The silencer of a mower's engine lies across the machine, where hands and branches can reach it from the front. It needs a guard. Distances are from the middle of the silencer's axis.

- Silencer: radius 60 mm. A heat sheath of radius 69 mm, 400 mm long, covers its top, back and underside, but not its front.
- Brackets end 203.5 mm to the left and right, each with M6 threads 40 mm above and below the axis.
- A 30 mm tail pipe runs forward at axis height, 240 mm to the right, and ends 25 mm ahead. Its mouth must be covered from above.
- A plastic belt cover lies 126 mm below and must be kept from the heat.
- A switch hangs 148 mm above.
- Cooling air must get through.
- Rain falls on hot metal.
- Annual quantity: 300.

Heat and rain together would spoil paint, so the guard is bare 304 sheet, 1.5 mm thick, laser-cut, folded, brushed and passivated.

The front wall stands 95 mm ahead of the axis, 34 mm clear of the silencer. Its corners are folded at 45 degrees, so that branches slide off. The side walls lie on the brackets, 410 mm over all, and take the four screws from outside.

In the front wall, 120 holes of 10 mm let air through. Sixty holes of 14 mm would have about the same open area, but a slim finger would pass through and touch the bare silencer 34 mm behind, where ISO 13857 asks for 120 mm. Holes of 10 mm need only 20 mm. The top stays open for hot air, and ends 140 mm above the axis, below the switch. A floor 100 mm below the axis stands between the silencer and the plastic cover, with about 25 mm of air under it.

On the right, the wall's upper part gives way to a wing that folds outward 100 mm above the axis. It reaches 299 mm from the middle, well past the tail pipe.

The part in FreeCAD (millimetres):

```python
"""Shield. The front is towards -x, right is +y and up is +z; the middle of the silencer's axis lies at (-240, 0, 500)."""

import math
import FreeCAD as App
import Part
from FreeCAD import Vector

SIDES = (-1, 1)  # left, right
X, Y, Z = Vector(1, 0, 0), Vector(0, 1, 0), Vector(0, 0, 1)
CLEAR = {3: 3.4, 4: 4.5, 5: 5.5, 6: 6.6, 8: 9, 10: 11, 12: 13, 16: 17}  # clearance holes
EDGE_BREAK, RELIEF_L = 0.3, 8  # on the cut edges of large sheet pieces, except in bend reliefs up to this long
SILENCER = (-240, 500)
SHIELD_T, SHIELD_X, SHIELD_Y, SHIELD_Z, SHIELD_VENT = 1.5, (-335, -190), 205, (405, 640), 10  # no finger reaches the silencer through these vents
SHIELD_SCREWS = [(SILENCER[0], SILENCER[1] + dz) for dz in (-40, 40)]


def outline(points, radii):
    """A face with corners at points, each rounded by its radius."""
    runs = []
    for k, (p, r) in enumerate(zip(points, radii)):
        if not r:
            runs.append([p])
            continue
        a = (points[k - 1] - p).normalize()
        b = (points[(k + 1) % len(points)] - p).normalize()
        half = a.getAngle(b) / 2
        reach = r / math.tan(half)
        crown = p + (a + b).normalize() * (r / math.sin(half) - r)
        runs.append([p + a * reach, crown, p + b * reach])
    edges = []
    for k, run in enumerate(runs):
        if len(run) == 3:
            edges.append(Part.Arc(*run).toShape())
        edges.append(Part.makeLine(run[-1], runs[(k + 1) % len(runs)][0]))
    return Part.Face(Part.Wire(edges))


def beside(points, by, normal):
    """The same line moved to its left, seen against the normal."""
    out = []
    for k, p in enumerate(points):
        a = (p - points[k - 1] if k else points[1] - p).normalize()
        b = (points[k + 1] - p).normalize() if k < len(points) - 1 else a
        out.append(p + normal.cross(a + b) * (by / (1 + a.dot(b))))
    return out


def folded(thickness, radius, normal, *line):
    """The section of a sheet folded along its middle line, with the inside radius of the folds."""
    faces, radii = [], []
    for side in SIDES:
        faces.append(beside(line, side * thickness / 2, normal))
        folds = [0]
        for a, b, c in zip(line, line[1:], line[2:]):
            inside = (b - a).cross(c - b).dot(normal) * side > 0
            folds.append(radius + (0 if inside else thickness))
        radii.append(folds + [0])
    return outline(faces[0] + faces[1][::-1], radii[0] + radii[1][::-1])


def break_edges(sheet, size, vent):
    """Chamfers the sheet piece on both faces: its outline, its cut-outs, and its round holes of the diameter vent."""
    bends = [e for f in sheet.Faces if isinstance(f.Surface, Part.Cylinder) for e in f.Edges]
    rims = []
    for edge in sheet.Edges:
        if edge.isClosed():
            if math.isclose(2 * edge.Curve.Radius, vent):
                rims.append(edge)
        elif edge.Length > RELIEF_L and not any(edge.isSame(b) for b in bends):
            rims.append(edge)  # runs on around the ends of the bends
    return sheet.makeChamfer(size, rims)


y, (front, rear) = SHIELD_Y - SHIELD_T / 2, SHIELD_X
shelf = SHIELD_Z[1] - 40

half = [(rear, y), (front + 40, y), (front, y - 40)]
line = [Vector(px, py, SHIELD_Z[0]) for px, py in half + [(px, -py) for px, py in half[::-1]]]
shield = folded(SHIELD_T, 2, Z, *line).extrude(Z * (SHIELD_Z[1] - SHIELD_Z[0]))
shield = shield.cut(Part.makeBox(rear - front - 46, 10, SHIELD_Z[1] - shelf + 6, Vector(front + 46, y - 5, shelf - 6)))

# the right wing folds out over the tail pipe
wing = folded(SHIELD_T, 2, X, *[Vector(front + 50, *p) for p in ((y, shelf - 10), (y, shelf), (y + 95, shelf))])
wing = wing.extrude(X * (rear - front - 50))

# the floor keeps the silencer's heat off the belt cover
floor = folded(
    SHIELD_T, 2, Y,
    Vector(front, 46 - y, SHIELD_Z[0] + 10),
    Vector(front, 46 - y, SHIELD_Z[0] - 5),
    Vector(rear, 46 - y, SHIELD_Z[0] - 5),
)
floor = floor.extrude(Y * (2 * (y - 46)))
shield = shield.fuse(wing).fuse(floor).removeSplitter()

corner = [Vector(px, py, shelf - 2) for px, py in ((front + 49, y + 60), (front + 85, y + 96), (front + 49, y + 96))]
shield = shield.cut(Part.Face(Part.makePolygon(corner + corner[:1])).extrude(Z * 4))

holes = [
    Part.makeCylinder(SHIELD_VENT / 2, 4, Vector(front - 2, 22 * (j + 0.25 + i % 2 / 2), 440 + 19 * i), X)
    for i in range(10) for j in range(-6, 6)
]
holes += [Part.makeCylinder(CLEAR[6] / 2, 2 * SHIELD_Y, Vector(px, -SHIELD_Y, pz), Y) for px, pz in SHIELD_SCREWS]
shield = shield.cut(holes)

result = break_edges(shield, EDGE_BREAK, SHIELD_VENT)
Part.show(result)
```
